Three identical cross members stiffen the sheet floor of a benchtop vacuum instrument and carry its heavy units. The vacuum chamber stands on the front and middle ones, the generator is held at the front and rear ones, and a mains filter sits on the rear one.

- Seat for all units: 30 mm above the floor.
- Floor: flat, between upturned lips 516.8 mm apart inside, with 2 mm radii at their foot. It stands on feet at x ±243 mm from the middle.
- Chamber: feet 30 mm wide along the cabinet's depth, M6 screws at x -151 and 91, whose tips reach 8.4 mm below the seat.
- Generator: M4 at x 122 and 242.
- Filter: M4 at x -242 and -166.
- All screws go in from above, after the member is fixed to the floor for good.
- Worst load, with the chamber's open door pressed down: about 450 N, shared by the two chamber screws.
- 600 a year.

Screws from above need threads in the seat and free space below it, and the floor needs stiffening. A hat section does all of this. It is laser-cut and folded from 2 mm DC01: 40 mm wide, 30 mm high, with 15 mm brims that are spot-welded to the floor.

The top keeps 32 mm flat between its bends, enough for the chamber's 30 mm feet. At 512 mm long, the hat ends just short of the radii of the floor's lips.

Taken as a beam over the 486 mm between the feet, without help from the floor, it sees 197 N x 152 mm = 30 N·m at the right chamber screw. With the hole and the rounding of the bends deducted the section modulus is about 1,900 mm³, which gives 16 MPa. DC01 yields at 140 MPa or more.

Every piece has all six holes, 8.7 mm for M6 press nuts and 5.4 mm for M4, so one blank serves all three places. Nuts are pressed in only where a unit needs them. The finish is powder, applied to the welded body.

The part in build123d (millimetres):

```python
"""Bearer. Hat section across the base; all three carry the holes for chamber, generator and filter."""

from build123d import *

FRAME_T = 2
BEARER_W = 40
BEARER_H = 30
BEARER_BRIM = 15
BEARER_L = 512
CH_X = -30
CH_BOLT_X = 121
GEN_X = 182
GEN_EAR_X = 60
FILTER_X = -204
FILTER_PITCH = 76
CLINCH = {3: (4.2, 6.3, 1.5), 4: (5.4, 7.9, 2), 5: (6.4, 8.7, 2), 6: (8.7, 11, 4)}  # hole, body, height
CUT = Mode.SUBTRACT
BELOW = (Align.CENTER, Align.CENTER, Align.MAX)


def outline(points, plane=Plane.XY):
    """A polygon; a third number rounds that corner."""
    with BuildSketch(plane) as sketch:
        Polygon(*[p[:2] for p in points], align=None)
        for x, y, radius in (p for p in points if len(p) == 3):
            fillet(sketch.vertices().sort_by_distance((x, y, 0))[0], radius)
    return sketch.sketch


def folded(points, t, plane=Plane.XY, r=None):
    """Section of bent sheet: one face runs through the points, the metal lies to their left, the inside radius is r or t."""
    r, line = r or t, [Vector(p) for p in points]
    lefts = [(b - a).normalized().rotate(Axis.Z, 90) for a, b in zip(line, line[1:])]
    near, far = [points[0]], [tuple(line[0] + lefts[0] * t)[:2]]
    for corner, a, b in zip(line[1:], lefts, lefts[1:]):
        other, turns_left = corner + (a + b) * (t / (1 + a.dot(b))), a.cross(b).Z > 0
        near.append((corner.X, corner.Y, r + t if turns_left else r))
        far.append((other.X, other.Y, r if turns_left else r + t))
    return outline([*near, points[-1], tuple(line[-1] + lefts[-1] * t)[:2], *far[::-1]], plane)


def bore(places, d, depth):
    """Flat-bottomed holes, each down from its place."""
    with Locations(*places):
        Cylinder(d / 2, depth, align=BELOW, mode=CUT)


def grid(frame, x_pitch, y_pitch, x_count, y_count):
    return [frame * place for place in GridLocations(x_pitch, y_pitch, x_count, y_count).local_locations]


half, brim = BEARER_W / 2, BEARER_W / 2 + BEARER_BRIM
with BuildPart() as part:
    hat = [(brim, FRAME_T), (half, FRAME_T), (half, BEARER_H), (-half, BEARER_H), (-half, FRAME_T), (-brim, FRAME_T)]
    extrude(folded(hat, FRAME_T, Plane.YZ), BEARER_L / 2, both=True)
    bore(grid(Pos(CH_X, 0, BEARER_H), 2 * CH_BOLT_X, 0, 2, 1), CLINCH[6][0], FRAME_T)
    bore(grid(Pos(GEN_X, 0, BEARER_H), 2 * GEN_EAR_X, 0, 2, 1), CLINCH[4][0], FRAME_T)
    bore(grid(Pos(FILTER_X, 0, BEARER_H), FILTER_PITCH, 0, 2, 1), CLINCH[4][0], FRAME_T)

result = part.part
```
